One phase of a 250 A distribution board runs from the main breaker to eight branch circuits of up to 32 A along this conductor, which is needed 1,200 times a year. Measured from the M8 thread in the breaker's terminal, toward the branches and from the terminal's contact face, three insulating supports with grooves 20.6 mm wide stand at 59, 161 and 263 mm, their floors 19.5 mm below that face, and four cross straps are screwed on with M5 at 80, 134, 188 and 242 mm, reachable only from the front; behind the thread, the breaker's case leaves 10.5 mm. The next phase is 35 mm to the side, a 10 kA fault pushes the two apart with 1,650 N per metre, and the closed box indoors has no vents, so losses must stay low.

Current and screw threads set the section. I use ETP copper flat bar, 20 x 5 mm, cranked, drilled and tapped.

250 A over 100 mm² is 2.5 A/mm², and 3.3 where an M5 hole leaves 75 mm². The straps' screws can only be reached from the front, so the bar itself is the nut: 5 mm holds six threads. A 3 mm bar would hold fewer than four and run at 5.6 A/mm² beside a hole.

The bar starts flat on the terminal, with a 9 mm hole, and ends 10 mm past the hole's centre, 0.5 mm short of the case. It then drops 19.5 mm at 45 degrees, with inside radii of 7.5 mm, and is straight again before the first support. It ends at 274 mm, just past the last one.

Standing 20 mm wide against the fault force, it hardly bends: 1.65 N/mm x 102² / 8 over 333 mm³ is 6 MPa.

The part in build123d (millimetres):

```python
"""Phase bar L1."""

from build123d import *

SHEET = 1.5
PLATE = 2
SPACER_H = 12
PAN_Z = SHEET + SPACER_H + PLATE  # its upper face
RISER_H = 27
RISER_Z = PAN_Z + RISER_H
RAIL_H = 7.5
RAIL_Z = RISER_Z + RAIL_H  # front face of the lips
WAYS = 10
POLE = 18
ROW_X = -146
POLE_XS = [ROW_X + POLE * ((WAYS - 1) / 2 - k) for k in range(WAYS)]
CONTACT_Z = 20
MAIN_X = 87
TERMINAL_PITCH = 144
TERMINAL_Z = 24
BAR_W, BAR_T, BAR_R, BAR_EDGE = 20, 5, 7.5, 0.5  # EN 13601 flat bar
BAR_NOSE, BAR_CRANK, BAR_TAIL = 10, 26, 274  # each from the terminal hole
STRAP_T = 1.5
STRAP_RISE = 16.5
BAR_Z = RAIL_Z + CONTACT_Z - STRAP_T - STRAP_RISE  # upper face of the bars
BAR_X = MAIN_X - TERMINAL_PITCH / 2
BAR_DROP = RISER_Z + TERMINAL_Z + BAR_T - BAR_Z
CLEARANCE = {3: 3.4, 4: 4.5, 5: 5.5, 6: 6.6, 8: 9}


def phase_bar_line():
    high, low = BAR_T / 2, BAR_T / 2 - BAR_DROP
    return [(-BAR_TAIL, low), (-BAR_CRANK - BAR_DROP, low), (-BAR_CRANK, high), (BAR_NOSE, high)]


def bar_holes(phase):
    return [(x - BAR_X, 0) for x in POLE_XS[phase::3]]


phase = 0

line = phase_bar_line()
with BuildPart() as bar:
    with BuildLine(Plane.XZ):
        FilletPolyline(*line, radius=BAR_R + BAR_T / 2)
    with BuildSketch(Plane.YZ.offset(-BAR_TAIL)):
        with Locations((0, line[0][1])):
            RectangleRounded(BAR_W, BAR_T, BAR_EDGE)
    sweep()
    Hole(CLEARANCE[8] / 2)
    with Locations(bar_holes(phase)):
        Hole(5 / 2)

result = bar.part
```
